The lower half of a desktop tape drive's enclosure (20,000 a year, indoors) surrounds an earthed steel chassis with mains parts and carries 117 N, the drive (37 N) and a load on top (80 N). From the middle of the front edge at the seam, it meets a 220 x 298 mm lid with 7 mm corners, a rebate 1.15 mm in from its outside and 2 mm high, and barbs catching 11 mm below the seam (19.2 mm wide on the sides at y = 38, 11.2 mm wide at the rear at x = ±96); the chassis floor lies 31 mm down, with M3 threads at x = ±75, y = 25 and 273. It must pass a 148 x 42.3 mm bezel centred at x = 25 on the seam, a 15 mm button at x = -83.5, 12.5 mm down, air left of x = -60, rear connectors within x = ±84, and pairs of 4 mm bumper pegs at x = ±101, y = 38 ± 8 and 260 ± 8.

The base closes in mains parts and needs many openings, so it is injection-moulded in flame-retardant PC-ABS V0, with 2.5 mm walls and 2 degrees of draft. Slides form the vents and barb windows.

A tongue 1.2 mm thick stands 1.3 mm inside the outer face, which leaves 0.15 mm of play in the lid's rebate. It reaches 2 mm above the seam, so the lid bears on it. The tongue is left out at the four barbs, whose windows are 4.6 mm high.

Four 11 mm bosses rise 2.5 mm from the floor to the chassis. The screw heads sit in recesses 3.2 mm deep, which leave 1.8 mm of plastic under each head.

The bezel has 0.7 mm of room at each side and the button hole is 15.6 mm. Four rows of 2.6 mm slots let air in and run round the left corner; a solid ring is left round the button.

CAD program (FreeCAD, mm):

```python
"""Base."""

import math

import FreeCAD as App
import Part
from FreeCAD import Vector

CASE_W, CASE_L, SHELL_H, WALL, DRAFT = 220, 298, 36, 2.5, 2
CORNER_R, CROWN_R, REVEAL, TONGUE_H = 7, 3, 0.3, 2
BUMPER_Y = 38
PEG_D, PEGS = 4, [(-9, -8), (-9, 8)]
BAY_X, BAY_W, BAY_H = 25, 149.4, 44
VENT_X, VENT_PITCH, VENT_H, VENT_ROWS, VENT_DEPTH = -60, 5.5, 2.6, 4, 5.5
POWER_X = -83.5
POWER_Z = -12.5
POWER_D = 15
PANEL_W, PANEL_H = 176, 61                                  # opening for the rear panel
CLIP_W, CLIP_Z, CLIP_END, CLIP_X = 12, -11, -15, 96
HOOK_W = 20
CASE_BOSSES = [(x, y) for x in (-75, 75) for y in (25, 273)]
CHASSIS_Z = -31
BUMPER_PLACES = [(s, y) for s in (1, -1) for y in (BUMPER_Y, CASE_L - BUMPER_Y)]


def block(x, y, z, w, l, h):
    """A box centred on x and y that stands on z."""
    return Part.makeBox(w, l, h, Vector(x - w / 2, y - l / 2, z))


def front_block(x, z, w, h, y0, y1):
    """A box centred on x and z that runs from y0 to y1."""
    return Part.makeBox(w, y1 - y0, h, Vector(x - w / 2, y0, z - h / 2))


def drafted_pin(x, y, z, d, h):
    """A round pin that stands on z and narrows upward."""
    r = d / 2
    return Part.makeCone(r, r - h * math.tan(math.radians(DRAFT)), h, Vector(x, y, z))


def rounded(inset, z=0):
    """The outline of the case at z, moved in by `inset`."""
    x = CASE_W / 2 - CORNER_R
    y0, y1 = CORNER_R, CASE_L - CORNER_R
    centres = [(x, y1), (-x, y1), (-x, y0), (x, y0)]
    arcs = [
        Part.makeCircle(CORNER_R - inset, Vector(cx, cy, z), Vector(0, 0, 1), 90 * k, 90 * (k + 1))
        for k, (cx, cy) in enumerate(centres)
    ]
    edges = []
    for arc, following in zip(arcs, arcs[1:] + arcs[:1]):
        edges += [arc, Part.makeLine(arc.Vertexes[-1].Point, following.Vertexes[0].Point)]
    return Part.Wire(edges)


def shell_form(inset):
    """The outside of a shell, or the room inside it."""
    height = SHELL_H - inset
    narrowing = height * math.tan(math.radians(DRAFT))
    form = Part.makeLoft([rounded(inset), rounded(inset + narrowing, -height)], True, True)
    crown = [e for e in form.Edges if e.BoundBox.ZMax < -height + 0.1]
    return form.makeFillet(max(CROWN_R - inset, 1), crown)


def clips(depth, extra, z0, z1):
    """Blocks at the front hooks and the rear clips, `depth` into the case."""
    hooks = [
        block(x, BUMPER_Y, z0, 2 * depth, HOOK_W + extra, z1 - z0)
        for x in (-CASE_W / 2, CASE_W / 2)
    ]
    rear = [
        block(x, CASE_L, z0, CLIP_W + extra, 2 * depth, z1 - z0)
        for x in (-CLIP_X, CLIP_X)
    ]
    return hooks + rear


def rim(inset, gap, z0, z1):
    """The tongue of the base; it leaves out the clips."""
    up = Vector(0, 0, z1 - z0)
    outside = Part.Face(rounded(inset, z0)).extrude(up)
    inside = Part.Face(rounded(gap, z0)).extrude(up)
    return outside.cut(inside).cut(clips(6, 2 * inset, z0, z1))


base = shell_form(0).cut(shell_form(WALL))
base = base.cut(block(0, CASE_L / 2, -REVEAL, CASE_W + 10, CASE_L + 10, 1))
base = base.fuse(rim(1.3, WALL, -REVEAL, TONGUE_H))

# vent slots, the bay, the rear opening and holes for the bumpers' pegs
vents = Part.makeCompound([
    front_block(VENT_X - CASE_W / 8, -VENT_PITCH * (k + 1), CASE_W / 4, VENT_H, -1, VENT_DEPTH)
    for k in range(VENT_ROWS)
])
vents = vents.cut(
    Part.makeCylinder(POWER_D / 2 + 2, VENT_DEPTH + 3, Vector(POWER_X, -2, POWER_Z), Vector(0, 1, 0))
)
bay = front_block(BAY_X, 0, BAY_W, BAY_H, -1, 5)
panel = front_block(0, 0, PANEL_W, PANEL_H, CASE_L - 5, CASE_L + 1)
pegs = [
    Part.makeCylinder(PEG_D / 2, WALL, Vector(s * (CASE_W / 2 + px), y + py, -SHELL_H))
    for s, y in BUMPER_PLACES
    for px, py in PEGS
]
power = Part.makeCylinder((POWER_D + 0.6) / 2, 6, Vector(POWER_X, -1, POWER_Z), Vector(0, 1, 0))
base = base.cut(vents).cut(bay).cut(panel).cut(pegs).cut(power)

base = base.cut(clips(4, 0, CLIP_END - 0.5, CLIP_Z + 0.1))                  # windows for the lid's barbs

bosses = [
    drafted_pin(x, y, WALL - SHELL_H, 11, CHASSIS_Z + SHELL_H - WALL) for x, y in CASE_BOSSES
]
heads = [drafted_pin(x, y, -SHELL_H, 7, 3.2) for x, y in CASE_BOSSES]
screws = [Part.makeCylinder(3.4 / 2, 6, Vector(x, y, -SHELL_H)) for x, y in CASE_BOSSES]

result = base.fuse(bosses).cut(heads).cut(screws).removeSplitter()
Part.show(result)
```
